A saw's outfeed chute has 24 steel slats, carried by two equal cross bars. Design the bar. With two in each machine, 300 are needed a year.

Lengths are from the outer face of the chute's left side plate.

- The side plates are 5 mm thick and cut out to suit the bar. The right one lies from 465 to 470 mm.
- The slats are 10 mm wide at a pitch of 24 mm. The first starts at 18 mm, the last ends at 580 mm. All are joined to the bar's top.
- Beyond the right plate nothing can support the bar, because the saw's carrier swings through there, 52 mm below the slats at the upper bar.
- A cut piece of 50 kg may rest on any one slat, right over one bar. Heavier pieces are lifted off by crane.
- Chips and cutting fluid run over everything.

The bar spans 460 mm between the plates and then overhangs by 110 mm. Both lengths have to carry 490 N on a single slat.

I saw it from S235 flat bar, 20 x 10 mm, 580 mm long, and lay it flat. Its section modulus is 20 x 10² / 6 = 333 mm³. In mid-span, with the ends taken as free to tilt, the stress is 490 x 460 / 4 / 333 = 169 N/mm². On the last slat, 105 mm beyond the plate, it is 490 x 105 / 333 = 154 N/mm². Both are below the yield of 235.

Lying flat, the bar gives every slat 20 mm of length for its weld. At the upper bar it also leaves 42 mm above the carrier.

It runs through both side plates in one piece, flush with the left one's outer face, so the overhang is held by the bar itself and not by a weld alone. It needs no holes.

The model, in CadQuery:

```python
"""Slat bar. Runs through the sides and on over the carrier, up to the end of the last slat.

The left side plate's outer face lies at x = -585, and the bar's top at z = 0.
"""

import cadquery as cq

WALL = 5
CHUTE_L = -580
SLATS = 24
SLAT_PITCH = 24
SLAT_X = -567
SLAT_W = 10
SLAT_H = 20

x0 = CHUTE_L - WALL
x1 = SLAT_X + (SLATS - 1) * SLAT_PITCH + SLAT_W

bar = (
    cq.Workplane("XY", origin=(x0, 0, -SLAT_W))
    .box(x1 - x0, SLAT_H, SLAT_W, centered=(False, True, False))
)

result = bar
```
